This part joins a robot's roll reducer to its wrist casting and holds the bearings of a mitre pinion on the same axis. From the reducer's 134 mm output face as zero: the reducer has an 80 mm recess, 4 mm deep, and twelve M8 threads on a 121 mm circle, in four groups of three at 18°. The casting's face is at 18 mm, with a 72 mm bore 26 mm deep that opens to 74 mm, and its flange has 9 mm holes that match the threads. Reducer and casting each have a 6 mm pin hole midway between two groups of screws, the reducer's 60 mm from the axis and the casting's 56 mm from it, on the opposite side. Two 40 × 52 × 7 mm bearings sit at 90 to 97 and 137 to 144 mm, and a 60 mm socket must reach the pinion's lock nut, behind the first, from the reducer's side. The joint carries 690 N m of twist and, from the bend drive's peak alone, 670 N m of bending; every gram loads the arm. 1,500 yearly.

Reducer, pinion and casting need one axis, so a single turned piece carries all their seats. It is 7075-T6, because weight at the wrist costs torque at every joint behind it.

The 134 mm flange is 18 mm thick. A 79.96 mm spigot, 3 mm long, enters the reducer, and a 71.96 mm spigot, 20 mm long, enters the casting. Twelve 9 mm holes let the M8 screws clamp both faces at once. At 17 kN each and a friction of 0.12 they hold 12 × 17 × 0.12 × 60.5 = 1,480 N m, twice the peak. The bending pulls on the outermost screw with 4 × 670 / (12 × 0.121) = 1,850 N, a ninth of its 17 kN, so the faces stay shut. A 6 mm pin hole in each face sets the angle; they lie on opposite sides, so they don't meet.

Ahead of the spigot the sleeve is 70 mm outside, 1 mm clear of the casting for the last 6 mm of its 72 mm bore and 2 mm clear beyond. The rear bore is 62 mm and passes the socket, which leaves a 4 mm wall. Between the two 52 mm seats stands a 48 mm bore, 40 mm long, whose ends are the bearings' shoulders.

The model, in build123d:

```python
"""Wrist sleeve. z runs from the reducer toward the casting and starts at the rear spigot's end, so the reducer's face is at z = 3."""

import math
from collections import namedtuple
from build123d import *

Round = namedtuple("Round", "outside bore", defaults=[()])  # steps of (diameter, length) from z = 0
Ring = namedtuple("Ring", "bore outside width")  # a washer
Holes = namedtuple("Holes", "name kind at points d depth")  # they go into -z of their place
Screws = namedtuple("Screws", "name at points size length grip washer", defaults=[0])  # heads or washers bear at z = 0 of their place
Dowels = namedtuple("Dowels", "holder link at points d")  # pressed into the holder, which lies toward -z of their place
WAYS = {"+X": (1, 0, 0), "-X": (-1, 0, 0), "+Y": (0, 1, 0), "-Y": (0, -1, 0), "+Z": (0, 0, 1), "-Z": (0, 0, -1)}


def facing(way, x=0, y=0, z=0, turn=0):
    """A place whose z axis points that way."""
    return Plane((x, y, z), x_dir=WAYS["+Z" if "X" in way else "+X"], z_dir=WAYS[way]).location * Rot(0, 0, turn)


def polar(radius, angle):
    return radius * math.cos(math.radians(angle)), radius * math.sin(math.radians(angle))


def circle_of(pcd, groups, start=0, each=1, step=0):
    """Points on a pitch circle, singly or in groups."""
    return [polar(pcd / 2, start + 360 * g / groups + step * (k - (each - 1) / 2)) for g in range(groups) for k in range(each)]


SHOULDER_HEIGHT, SHOULDER_OFFSET, ARM_LENGTH = 540, 145, 870
ELBOW_OFFSET = 210


def on_shoulder(way, y, turn=0):
    return facing(way, SHOULDER_OFFSET, y, SHOULDER_HEIGHT, turn)


def on_forearm(way, x, turn=0):
    return facing(way, x, 0, ELBOW_OFFSET, turn)


PLAY = 0.04
LEAD_IN = 0.5
DRILL_POINT = 140
JIG_DRILL_POINT = 118
FINE_PITCH = 1  # of plugs, sockets and unions
PITCH = {3: 0.5, 4: 0.7, 5: 0.8, 6: 1, 8: 1.25, 10: 1.5, 12: 1.75, 16: 2, 20: 2.5}
CLEARANCE = {3: 3.4, 4: 4.5, 5: 5.5, 6: 6.6, 8: 9, 10: 11, 12: 13.5, 20: 22}
DOWEL_LENGTH = {6: 16, 8: 20, 12: 30}
WASHER = Ring(8.4, 16, 1.6)
SCREW_BORES = (6.6, 9, 14)  # in turned pieces; they are only drilled
CARRIER_TOP = 215
SWIVEL_MOTOR_ANGLE = 172
HEAD_FACE = -20
SHOULDER_FLANGE = -86
SHOULDER_CARRIER_AT = on_shoulder("-Y", HEAD_FACE + 6)
ARM_TOP_FACE = -152
ELBOW_FLANGE = -100
TUBE_START = 282
TUBE_LENGTH, TUBE_AT = 520, on_forearm("+X", TUBE_START)
TUBE_END = TUBE_START + TUBE_LENGTH
SLEEVE_START = -190
WRIST_BASE_START = -172
SLEEVE = Round([(80 - PLAY, 3), (134, 18), (72 - PLAY, 20), (70, 106)], [(62, 93), (52, 7), (48, 40), (52, 7)])  # the lock nut's socket, 60 across, passes its bore
SLEEVE_AT = facing("+X", SLEEVE_START - 3)
WRIST_SCREWS = Screws("Wrist screw", facing("+X", WRIST_BASE_START + 14), circle_of(121, 4, 0, 3, 18), 8, 45, 32, WASHER.width)
LARGE_SIDE = 52
LARGE_CHEEK_FACE = 86
NOSE_FACE = 134
TOOL_PCD = 80
TOOL_PLATE_TOP = 20
DOWELS = {
    "base": Dowels("Floor plate", "base", Pos(), [(0, -195), (0, 195)], 12),
    "swivel": Dowels("Head", "head", facing("-Z", z=CARRIER_TOP), [polar(120, 120 - SWIVEL_MOTOR_ANGLE)], 8),
    "shoulder carrier": Dowels("Head", "head", SHOULDER_CARRIER_AT, [polar(118, 45)], 8),
    "shoulder case": Dowels("Lower arm", "lower arm", facing("+Y", y=SHOULDER_FLANGE), [(0, -152)], 8),
    "elbow carrier": Dowels("Lower arm", "lower arm", facing("+Y", 0, ARM_TOP_FACE - 4, ARM_LENGTH), [(0, -73)], 8),
    "elbow case": Dowels("Elbow casing", "forearm", facing("-Y", y=ELBOW_FLANGE), [(0, -112)], 8),
    "tube": Dowels("Elbow casing", "forearm", TUBE_AT, [(-93, 0)], 8),
    "roll case": Dowels("Forearm tube", "forearm", on_forearm("+X", TUBE_END), [(0, 73.5)], 6),
    "roll output": Dowels("Wrist sleeve", "wrist base", facing("-X", SLEEVE_START), [polar(60, 135)], 6),
    "wrist": Dowels("Wrist sleeve", "wrist base", facing("+X", WRIST_BASE_START), [polar(56, 45)], 6),
    "bend carrier": Dowels("Wrist base", "wrist base", facing("+Y", y=LARGE_SIDE), [(-44, 0)], 6),
    "bend case": Dowels("Wrist body", "wrist body", facing("+Y", y=LARGE_CHEEK_FACE), [(73, 0)], 6),
    "twist case": Dowels("Wrist body", "wrist body", facing("+X", NOSE_FACE), [(0, -62.5)], 6),
    "tool": Dowels("Spindle plate", "flange", facing("-Z"), [(TOOL_PCD / 2, 0)], 8),
    "spindle": Dowels("Spindle plate", "flange", Pos(0, 0, TOOL_PLATE_TOP), [(-126, 0), (14, 0)], 6)}


def seen_from(place, feature):
    """A feature of a link in the coordinates of a piece that has that place in it."""
    return feature._replace(at=place.inverse() * feature.at)


def clearance(screws, above=0):
    return Holes(screws.name + " holes", "through", screws.at * Pos(0, 0, above), screws.points, CLEARANCE[screws.size], screws.grip + above)


def dowel_seats(name):
    dowels = DOWELS[name]
    return Holes("Dowel hole", "reamed", dowels.at, dowels.points, dowels.d, DOWEL_LENGTH[dowels.d] / 2 + 1)


def pitch_of(holes):
    return FINE_PITCH if holes.name in ("Fine threads", "Grease plug thread") else PITCH[holes.d]


def pilot_of(holes):
    """Diameter and depth of the drill that goes before a tap or a reamer."""
    if "tapped" in holes.kind:
        return round(holes.d - pitch_of(holes), 1), holes.depth + 3 * pitch_of(holes)
    return holes.d - 0.2, holes.depth + 2


def drill(*patterns):
    tools = []
    for holes in patterns:
        side = [(holes.d / 2, 0), (holes.d / 2, -holes.depth), (0, -holes.depth)]
        if holes.kind in ("tapped", "reamed"):
            d, depth = pilot_of(holes)
            side[-1:] = [(d / 2, -holes.depth), (d / 2, -depth), (0, -depth - d / 2 / math.tan(math.radians(DRILL_POINT / 2)))]
        elif holes.kind == "jig reamed":
            side[-1] = (0, -holes.depth - holes.d / 2 / math.tan(math.radians(JIG_DRILL_POINT / 2)))
        tools += [holes.at * Pos(*point) * spun([(0, 0), *side]) for point in holes.points]
    add(tools, mode=Mode.SUBTRACT, clean=False)


def spun(points, radius=0):
    """A solid of revolution about z through (radius, z), its free corners rounded."""
    face = Face(Wire.make_polygon([(r, 0, z) for r, z in points]))
    if radius:
        ends = (points[0][1], points[-1][1]) if len(points) > 6 else ()
        face = face.fillet_2d(radius, [v for v in face.vertices() if v.X > 0 and round(v.Z, 3) not in ends])
    return Solid.revolve(face, 360, Axis.Z)


def contour(steps, sign, chamfer=LEAD_IN, sharp=()):
    """(radius, z) along a row of steps, outside (sign 1) or inside (-1), with a lead-in on each edge."""
    points, z = [], 0
    for k, (d, length) in enumerate(steps):
        for end, other, way in ((z, k - 1, 1), (z + length, k + 1, -1)):
            rise = sign * (d - steps[other][0]) / 2 if 0 <= other < len(steps) else 2 * chamfer
            edge = [(d / 2 - sign * chamfer, end), (d / 2, end + way * chamfer)] if d and chamfer and rise >= 1.5 * chamfer and length > 2 * chamfer and d not in sharp else [(d / 2, end)]
            points += edge[::way]
        z += length
    return points


def turned(piece, chamfer=LEAD_IN):
    """The outer and the inner contour of a turned piece."""
    return contour(piece.outside, 1, chamfer), contour(piece.bore or [(0, length_of(piece))], -1, chamfer, SCREW_BORES)


def length_of(piece):
    return sum(length for _, length in piece.outside)


def half_section(outer, inner):
    with BuildSketch(Plane.XZ, mode=Mode.PRIVATE) as sketch:
        Polygon(*outer, *inner[::-1], align=None)
    return sketch.sketch


SLEEVE_HOLES = [seen_from(SLEEVE_AT, holes) for holes in (clearance(WRIST_SCREWS, -14), dowel_seats("wrist"), dowel_seats("roll output")._replace(kind="jig reamed"))]

with BuildPart() as sleeve:
    revolve(half_section(*turned(SLEEVE)))
    drill(*SLEEVE_HOLES)

result = sleeve.part
```
